- Job: keep a fibre ferrule pressed against a lens block in a plug that is never opened again.
- Datum: x = 0 where ferrule and block meet, positive into the block; z = 0 on the circuit board; mm.
- Ferrule: rear face at x −8, 7 wide and 3 high there, centred at z 1.95. A soft sleeve 3 wide and 1 high leaves that face with the fibres.
- Block: top at z 3.85 from x −1.2 to 5.55, with the far corner rounded 0.8. Below z 2.35 the far face slopes in by 0.35, which forms a barb. Two rims on top stand 6.5 apart.
- The plug's roof is at z 4.4.
- Force on the ferrule: more than 3.6 N, the most that the fibres can pull.
- Pushed on from above, without a tool.
- 0 to 90 °C for years. Yearly need: 400,000.

Force must last for years at 90 °C in 0.55 mm of height above the block. Plastic would creep, so this is a strip of spring stainless steel 301, 0.2 thick, stamped and bent on a multi-slide.

The strip is 6.4 wide and lies between the block's rims. Its front leg hooks under the barb. Its rear leg is cut into a fork with a 3.4 slot, so that two 1.5 wide tines straddle the 3 mm sleeve and bear on the ferrule itself.

Each tine has a rounded knee at the ferrule's mid-height. Free, the knee reaches 0.4 beyond the ferrule's rear face, and that preload gives an estimated 4 to 7 N, still to be tested. Below the knee the tines flare back at 40°, so the clip finds its own way when pushed down. The back is formed 0.25 above the block and sags onto it under load. Bends have an inside radius of 0.8, four thicknesses, to suit hard strip.

CAD program (FreeCAD, mm):

```python
"""Ferrule clip.

Drawn from the plug's origin: the brief's x = 0 lies at x = 24.6 here (LENS_X), and its z = 0 at z = 3.25.
"""

from math import radians, tan
import FreeCAD as App
import Part
from FreeCAD import Vector

HEIGHT = 8.55
FERRULE_X = 16.6
FERRULE_LENGTH = 8
BEAM_Z = 5.2
LENS_X = FERRULE_X + FERRULE_LENGTH
LENS_LENGTH = 5.2
LENS_TOP = 7.1
CLIP_T, CLIP_R, CLIP_WIDTH, CLIP_FORK, CLIP_SLOT = 0.2, 0.8, 6.4, 3.4, 1
CLIP_KNEE, CLIP_SAG = 0.5, 0.25  # it presses with an estimated 4 to 7 N, and its back sags onto the block
CLIP_LEAN, CLIP_FLARE, CLIP_TIP = 30, 40, 1.3
BARB, BARB_Z = 0.35, 5.6


def lean(height, angle):
    return height * tan(radians(angle))


def strip(midline, thickness, radius, width):
    """Sheet bent along a midline on the XZ plane, with that inside radius."""
    points = [Vector(x, 0, z) for x, z in midline]
    normals = [Vector(a.z - b.z, 0, b.x - a.x).normalize() for a, b in zip(points, points[1:])]
    mitres = [(m + n) * (thickness / 2 / (1 + m.dot(n)))
              for m, n in zip(normals[:1] + normals, normals + normals[-1:])]
    left = [p + m for p, m in zip(points, mitres)]
    right = [p - m for p, m in zip(points, mitres)]

    outline = Part.makePolygon(left + right[::-1] + left[:1])
    bent = Part.Face(outline).extrude(Vector(0, width, 0)).translated(Vector(0, -width / 2, 0))
    # The inside of each bend goes first, so that the sheet stays whole
    for i in range(1, len(points) - 1):
        inside, outside = left[i], right[i]
        if normals[i - 1].cross(normals[i]).y > 0:
            inside, outside = outside, inside
        for corner, r in ((inside, radius), (outside, radius + thickness)):
            edge = min(bent.Edges, key=lambda e: e.CenterOfMass.distanceToPoint(corner))
            bent = bent.makeFillet(r, [edge])
    return bent


CLIP_FRONT, CLIP_Z, KNEE_X = LENS_X + LENS_LENGTH + BARB + CLIP_T / 2, LENS_TOP + CLIP_SAG + CLIP_T / 2, FERRULE_X + CLIP_KNEE
CLIP_LINE = [(KNEE_X - lean(CLIP_TIP, CLIP_FLARE), BEAM_Z - CLIP_TIP), (KNEE_X, BEAM_Z), (KNEE_X - lean(CLIP_Z - BEAM_Z, CLIP_LEAN), CLIP_Z),
             (CLIP_FRONT, CLIP_Z), (CLIP_FRONT, BARB_Z - 0.2), (CLIP_FRONT - BARB, BARB_Z - 0.65)]

# In its free shape: it snaps over the lens block; its flared fork straddles the ferrule's boot, and the knees press the ferrule home
clip = strip(CLIP_LINE, CLIP_T, CLIP_R, CLIP_WIDTH).cut(
    Part.makeBox(2 * CLIP_SLOT, CLIP_FORK, HEIGHT,
                 Vector(FERRULE_X - CLIP_SLOT, -CLIP_FORK / 2, CLIP_Z - HEIGHT / 2))
)

result = clip
Part.show(result)
```
